When a caulking gun's trigger is let go, this part lets the push rod back off by 1.5 mm and then holds it against up to 1,000 N. A thumb on its lower end frees the rod. Measure from the rod's axis at the body's flat rear face.

The rod is hexagon bar, 7.94 mm across flats, with flats above and below; friction may be as low as 0.1. Behind the body hangs a hook. It takes your part's top 11.5 mm above the axis and 7.9 mm behind the face, on a surface that slopes by 24 degrees. A web 5 mm thick ties the hook to the body, with its lower edge 9.5 mm up; the room under the hook's roof ends at 17 mm. Forward travel ends against the body's rear face.

A 5.5 mm spring pushes rearward with 7 N, 16 mm below the axis. A rubber block, 12.5 mm high, is sleeved over your part round the rod. 100,000 a year.

Held at the top and pushed back at the bottom, a plate with a close hole cocks on the rod and locks. The hole's flats are 8.05 mm apart. A counterbore from the rear leaves 1.6 mm of land at the rod's corners, so the edges bite 2.1 mm apart, and the plate locks from a friction of 2.1 / (2 x 11.5) = 0.09. The full 2.66 mm thickness would need 0.13 and could slip on an oily rod.

The top is forked by a 6 mm slot that straddles the web. Its two lips curl forward with an inside radius of 4.3 mm, which C45 needs to bend without cracking. Their ends meet the body squarely, and their round backs roll on the hook as the plate tilts.

The plate is 19 mm wide, which leaves over 4 mm of metal beside the hole, and reaches 24 mm down, well below the block, for the thumb. It is stamped and curled from annealed strip, then hardened through, plated and baked straight away, as hydrogen from the plating can crack hard steel.

CAD program (CadQuery, mm):

```python
"""Release plate. The rod passes along x; the two lips at its top curl forward, toward -x.

The origin is the middle of the rod's hole, halfway through the sheet. With the lips against the hook
it lies 7.7 mm behind the body's rear face, and the plate's top leans forward by 3.5 degrees.
"""

import cadquery as cq
from math import cos, radians, sin, tan

THROUGH = 60  # reach of the solids that only trim
CATCH_T = 2.66
ROD_AF = 5 / 16 * 25.4
BITE, COCKED = 8.05, 3.5
PLATE_HOLE = [(3.4, -BITE / 2, 1.8), (4.85, -1.7, 5), (4.85, 1.7, 5), (3.4, BITE / 2, 1.8)]
LAND = 1.6  # at the rod's corners: so short that the plate locks itself even on an oily rod (friction 0.1)
RELIEF_D, RELIEF_SLOPE = 10, tan(radians(31))  # the land is left by a drill's 118 degree point
RELIEF_APEX = ROD_AF / 2 / cos(radians(30)) * RELIEF_SLOPE
DRIVE_T = 4.76  # reach of the counterbore's room, well past the plate's rear face
LUG_TOP = 20.5
CATCH_W = 19
CATCH_TAB = 24
KNEE = 9
LIP_W = 14
LIP_R, LIP_ANGLE = 4.3, 90 - COCKED  # the lips end level; C45 needs a wide curl
CATCH_SIDE = [(CATCH_W / 2, -CATCH_TAB, 2.5), (CATCH_W / 2, 6.5, 2), (LIP_W / 2, 7.5, 1.5)]
TIE_T, TIE_LOW, TIE_R = 5, 9.5, 0.5  # the web that ties the hook back to the body
NOTCH = [(TIE_T / 2 + TIE_R, TIE_LOW - 0.6, 1.3), (TIE_T / 2 + TIE_R, LUG_TOP, 0)]


def outline(corners):
    """A prism along x through corners (y, z, radius)."""
    points = [corner[:2] for corner in corners]
    sketch = cq.Sketch().polygon(points + points[:1])
    for x, y, radius in corners:
        if radius:
            sketch.reset().vertices(cq.selectors.NearestToPointSelector((x, y, 0))).fillet(radius)
    sketch.reset()
    return cq.Workplane("YZ", origin=(-THROUGH / 2, 0, 0)).placeSketch(sketch).extrude(THROUGH)


def both_sides(corners):
    return corners + [(-x, y, radius) for x, y, radius in corners[::-1]]


def relief():
    """The room of a counterbore that ends a plate's land at x = 0."""
    rim = RELIEF_D / 2
    return (
        cq.Workplane("XZ")
        .polyline([(-RELIEF_APEX, 0), (rim * RELIEF_SLOPE - RELIEF_APEX, rim), (DRIVE_T, rim), (DRIVE_T, 0)])
        .close()
        .revolve(360, (0, 0, 0), (1, 0, 0))
    )


def curl(radius, angle):
    """A point (x, z) of the lips' curl."""
    return (
        radius * cos(radians(angle)) - LIP_R - CATCH_T / 2,
        KNEE + radius * sin(radians(angle)),
    )


plate = (
    cq.Workplane("XZ", origin=(0, CATCH_W / 2, 0))
    .moveTo(CATCH_T / 2, -CATCH_TAB)
    .lineTo(CATCH_T / 2, KNEE)
    .threePointArc(curl(LIP_R + CATCH_T, LIP_ANGLE / 2), curl(LIP_R + CATCH_T, LIP_ANGLE))
    .lineTo(*curl(LIP_R, LIP_ANGLE))
    .threePointArc(curl(LIP_R, LIP_ANGLE / 2), (-CATCH_T / 2, KNEE))
    .lineTo(-CATCH_T / 2, -CATCH_TAB)
    .close()
    .extrude(CATCH_W)
    .intersect(outline(both_sides([*CATCH_SIDE, (LIP_W / 2, LUG_TOP, 0)])))
    .cut(outline(both_sides(PLATE_HOLE)))
    .cut(outline(both_sides(NOTCH)))
    .cut(relief().translate((LAND - CATCH_T / 2, 0, 0)))
)

result = plate
```
